A driverless pallet truck stands on two long legs, joined by a hollow cross-beam under its mast. This part is the beam's upright wall; each truck has one at the front and one at the rear.

Heights are from the floor, widths from the truck's centreline.
- Legs: inner faces at ±400, tops at 75. The wall joins both faces and tops.
- Cover plate: underside at 154 between ±420, then down at 45° to ±499 at height 75. Its inside bend radius is 20.
- Bottom plate: between the legs, underside at 25.
- Nothing may hang below 20.
- Worst load: each leg pushes up with 53 kN at ±460, and the mast holds the beam down at ±290.
- Indoor use, painted with the chassis.
- 300 a year.

The wall has to fill the space under the cover plate and carry 53 kN from each leg in to the mast. I cut it by laser from 20 mm S355 plate, as a flat shape that needs no tool.

Its outline follows the neighbours. It is 800 wide between the legs, steps out over their tops to ±499, and rises at 45° to 154. The upper corners have R20, so they nest in the cover plate's bends. The lower edge lies at 25, flush with the bottom plate.

The bending moment at the mast is 53 kN × 170 mm = 9.0 kN m. A section 129 high and 20 thick has 55.5 cm³, which gives 162 MPa with no help from the other plates. Over the leg the wall is only 79 high, but the lever there is 60 mm, so it sees 153 MPa. A 0.3 mm edge break helps the paint hold.

CAD program (build123d, mm):

```python
"""Beam web."""

from build123d import *

EDGE_BREAK = 0.3  # on the cut edges that a hand meets, of pieces too long to tumble
LEG_Y = 460
LEG_W = 120
LEG_Z = 20
LEG_H = 55
LEG_TOP = LEG_Z + LEG_H
BEAM_Y = 420
BEAM_Z = 166
BEAM_LOW = 25
WEB_T, CAP_T, CAP_R = 20, 12, 20


def outline(corners, plane=Plane.XY):
    """A face through corners (u, v) or (u, v, radius)."""
    area = sum(a[0] * b[1] - b[0] * a[1] for a, b in zip(corners, [*corners[1:], corners[0]]))
    with BuildSketch() as sketch:
        Polygon(*[c[:2] for c in (corners if area > 0 else corners[::-1])], align=None)
        for u, v, radius in (c for c in corners if len(c) > 2):
            fillet(sketch.vertices().sort_by_distance((u, v, 0))[0], radius)
    return plane * sketch.sketch


def both_sides(corners):
    """The corners of one half, followed by their mirror images about u = 0."""
    return [*corners, *((-c[0], *c[1:]) for c in corners[::-1])]


def break_edges(plate, thick, size):
    """Chamfers the square edges round a plate's two skins, or round a bar's two ends (thick is then its length); a size of 0 leaves them as cut."""
    def square(edge):
        a, b = (face.normal_at(edge @ 0.5) for face in plate.faces() if edge in face.edges())
        return abs(a.dot(b)) < 0.1

    if size:
        chamfer([edge for edge in plate.edges() if abs(edge.length - thick) > 0.01 and square(edge)], size)


BEAM_KNEE = BEAM_Z - CAP_T
BEAM_TOE = BEAM_Y + BEAM_KNEE - LEG_TOP
edge = EDGE_BREAK

inside = LEG_Y - LEG_W / 2
with BuildPart() as web:
    extrude(outline(both_sides([(inside, BEAM_LOW), (inside, LEG_TOP), (BEAM_TOE, LEG_TOP), (BEAM_Y, BEAM_KNEE, CAP_R)]), Plane.YZ), WEB_T)
    break_edges(web, WEB_T, edge)

result = web.part
```
